Open tray of a delivery robot, two of this kind in each, so 400 a year. It carries 10 kg, and half a litre of spilled drink must stay on it.

Datum is the robot's upright axis, y rearward, in mm. The outline follows the base: a circle of radius 280 cut at x ±250. In front the tray ends at a flat upright wall, y −184.5, of 1.5 sheet that may be slotted; the wall, with a pin in the mast, must hold the tray level while it is welded. Behind, a mast 90 wide and 24 deep passes through, its flat face at y 247 and its rear corners R14. The pin, 4 thick, stands out of the mast's back with its top at the tray's underside. The tray is lowered over the mast from above; then the wall comes on from the front.

Separate curved rims, 14 high, close the round parts: 3 thick behind, 1.5 in front. The straight sides are yours to close at the same height. A loose mat lies on top.

The load hangs between wall and mast, 431 apart. A flat sheet 1.5 thick and 497 wide would sag about 3.5 under 98 N. The straight sides have to be closed anyway, so they are folded up as lips 14 high and 251 long, and these stiffen the middle, where bending is greatest. S355 resists dents at this thickness.

One laser-cut blank with two bends holds liquid with no seam along the sides. The floor has no hole but the mast's; the seams to rims, wall and mast are welded and sealed.

Two tabs, 30 wide at x ±180, enter slots in the wall and set the height in front and the level from side to side before welding. They reach only 1.5 into the wall and would let the tray tip, so the pin in the mast sets the height behind. The mast's opening is 91.4 x 24.7. It lies against the mast's face and leaves 0.7 at the sides and behind, which lets the tray pass over and which the weld bridges.

The model, in CadQuery:

```python
"""Lower tray."""

import math
import cadquery as cq

SHEET_T = 1.5  # tray, wall and front rims
SEAM = 0.1  # root gap of a weld on a curved face
BASE_R = 280
BASE_HALF = 250
BACK_Y = -186  # front face of the wall; the tray ends at its rear face, SHEET_T behind
SKIN_R = BASE_R - SHEET_T  # inside of the front rims
RIM_H = 14
RIM_T = 3  # the rear rims carry the trays from the mast
TAB_X = 180
TAB_W = 30
RIM_ANGLE = math.degrees(math.asin((BASE_HALF - SHEET_T) / SKIN_R))
TRAY_LIP_L = 2 * SKIN_R * math.cos(math.radians(RIM_ANGLE))
MAST_W = 90
MAST_D = 24
MAST_R = 14
MAST_Y = 247
MAST_PLAY = (1.4, 0.7)  # the trays lie against its face; beside and behind it they leave 0.7 for its scatter, which the weld bridges


def plan(inset, rear, front, half):
    """The outline that base and trays share."""
    strip = (
        cq.Workplane("XY")
        .center(0, (rear + front) / 2)
        .rect(2 * half, rear - front)
        .extrude(SHEET_T)
    )
    return cq.Workplane("XY").circle(BASE_R - inset).extrude(SHEET_T).intersect(strip)


def d_section(width, depth):
    """The mast's outline: flat along y = 0, round behind."""
    return (
        cq.Workplane("XY")
        .box(width, depth, SHEET_T, centered=(True, False, False))
        .edges("|Z and >Y")
        .fillet(MAST_R)
    )


def tray_floor(front):
    """The flat of a tray, between the bends of its two lips."""
    half = BASE_HALF - 2 * SHEET_T
    mast = d_section(MAST_W + MAST_PLAY[0], MAST_D + MAST_PLAY[1])
    tabs = (
        cq.Workplane("XY")
        .pushPoints([(-TAB_X, front), (TAB_X, front)])
        .rect(TAB_W, 2 * SHEET_T)
        .extrude(SHEET_T)
    )
    return (
        plan(SHEET_T + SEAM, rear=0, front=front, half=half)
        .union(plan(RIM_T + SEAM, rear=BASE_R, front=0, half=half))
        .cut(mast.translate((0, MAST_Y, 0)))
        .union(tabs)
    )


front = BACK_Y + SHEET_T

# channel with both lips, bent with SHEET_T as the inside radius
inside = (
    cq.Workplane("XY", origin=(0, 0, SHEET_T))
    .box(2 * (BASE_HALF - SHEET_T), TRAY_LIP_L, RIM_H, centered=(True, True, False))
    .edges("|Y and <Z")
    .fillet(SHEET_T)
)
lips = (
    cq.Workplane("XY")
    .box(2 * BASE_HALF, TRAY_LIP_L, RIM_H, centered=(True, True, False))
    .edges("|Y and <Z")
    .fillet(2 * SHEET_T)
    .cut(inside)
)

result = lips.union(tray_floor(front))
```
